The floor on which a drone carries its batteries, with the payload slung underneath. Datum: the centre of the aircraft; y runs aft.

- Hangs from four M4 thumb screws at (±145, ±65) mm. The legs pass outside them, their surface 164 mm from the centre line.
- On top: two packs, each 85 wide and 280 long, side by side with a 2.5 mm gap, from y = -90 to 190.
- A battery hood stands on it, with M3 studs at (±77.5, ±70).
- Below: payload plates on four M4 points at (±60, ±52.5). Nothing may stand up under the packs there.
- Straps 16 mm wide pass down beside and between the packs at y = 104, and behind them at x = ±60.
- Hard landing: 650 N downward in all.
- Rain must drain. 1,000 a year.

All the interfaces lie in one plane, so the tray is a flat laser-cut plate with no bends. I use 4 mm 6061-T6, anodised black.

- Between the hanging points the 650 N bends it with about 33 N m. Across the slots 236 mm of width remains, a section modulus of 629 mm³, so the mean stress is about 52 MPa.
- Four ears reach out to the thumb screws and end at 152 mm, 12 mm short of the legs. Between them the sides are drawn in to 105 mm.
- Twelve slots of 47 x 13 mm let water out and save about 75 g.
- The tail runs to y = 202, past the packs' rear faces, so the rear straps have metal to loop round.
- Thumb screws and payload use clinched nuts and studs. The payload studs sit flush on top, so the packs lie flat.

CAD program (build123d, mm):

```python
"""Tray plate."""

from build123d import *

CLEAR = {2.5: 2.9, 3: 3.4, 4: 4.5, 5: 5.5}                    # clearance holes
CLINCH_HOLE = 5.4                                             # M4 clinch nut
LEG_Y = 65
TRAY_T = 4
TRAY_HALF = [(70, -112), (70, -102), (97, -102), (97, -89), (121, -83), (131, -76), (152, -76), (152, -52), (131, -50), (121, -31), (105, -18),
             (105, 18), (121, 31), (131, 50), (152, 52), (152, 76), (131, 76), (121, 83), (97, 89), (97, 128), (93, 136), (93, 202)]
TRAY_R, THUMB_X = 3, 145
WAIST_HOLES, WAIST_HOLE_D = [(-95, 20), (95, 20)], 3
TRAY_SLOTS, TRAY_SLOT = [(x, y) for x in (-31, 31) for y in (-70, -35, 0, 35, 70, 133)], (47, 13)
PAYLOAD_STUDS = [(x, y) for x in (-60, 60) for y in (-52.5, 52.5)]
STRAP_Y = 104
TAIL_STRAP_X = 60
STRAP_T = 1.2
STRAP_SLOT = (22, 4)
HOOD_STUDS = [(x, y) for x in (-77.5, 77.5) for y in (-70, 70)]
BATTERY, BATTERY_Y, BATTERY_GAP = (85, 280, 110), -90, 2.5


def both_sides(half):
    """An outline from its half at x > 0."""
    return half + [(-x, y) for x, y in reversed(half)]


def outline(points, radius=0, inset=0):
    """A polygon with rounded corners, drawn in by inset."""
    turning = sum(a[0] * b[1] - a[1] * b[0] for a, b in zip(points, points[1:] + points[:1]))
    with BuildSketch() as sketch:
        Polygon(*(points if turning > 0 else points[::-1]), align=None)
        if radius:
            fillet(sketch.vertices(), radius)
        if inset:
            offset(amount=-inset, kind=Kind.INTERSECTION)
    return sketch.face()


THUMB_AT = [(sx * THUMB_X, sy * LEG_Y) for sx in (1, -1) for sy in (1, -1)]
PACK_X = (BATTERY_GAP + BATTERY[0]) / 2
PACK_END = BATTERY_Y + BATTERY[1]
STRAP_SLOTS = [(side * (PACK_X + BATTERY[0] / 2 + STRAP_SLOT[1] / 2), STRAP_Y) for side in (-1, 0, 1)]
TAIL_SLOTS = [(side * TAIL_STRAP_X, PACK_END + STRAP_T - STRAP_SLOT[1] / 2) for side in (-1, 1)]

with BuildPart() as plate:
    with BuildSketch():
        add(outline(both_sides(TRAY_HALF), TRAY_R))
        with Locations(*TRAY_SLOTS):
            SlotOverall(*TRAY_SLOT, mode=Mode.SUBTRACT)
        with Locations(*STRAP_SLOTS):
            SlotOverall(*STRAP_SLOT, rotation=90, mode=Mode.SUBTRACT)
        with Locations(*TAIL_SLOTS):
            SlotOverall(*STRAP_SLOT, mode=Mode.SUBTRACT)
        with Locations(*WAIST_HOLES):
            Circle(WAIST_HOLE_D / 2, mode=Mode.SUBTRACT)
        with Locations(*THUMB_AT):
            Circle(CLINCH_HOLE / 2, mode=Mode.SUBTRACT)
        with Locations(*HOOD_STUDS):
            Circle(CLEAR[3] / 2, mode=Mode.SUBTRACT)
        with Locations(*PAYLOAD_STUDS):  # M4 clinch studs, flush under the packs
            Circle(4 / 2, mode=Mode.SUBTRACT)
    extrude(amount=TRAY_T)

result = plate.part
```
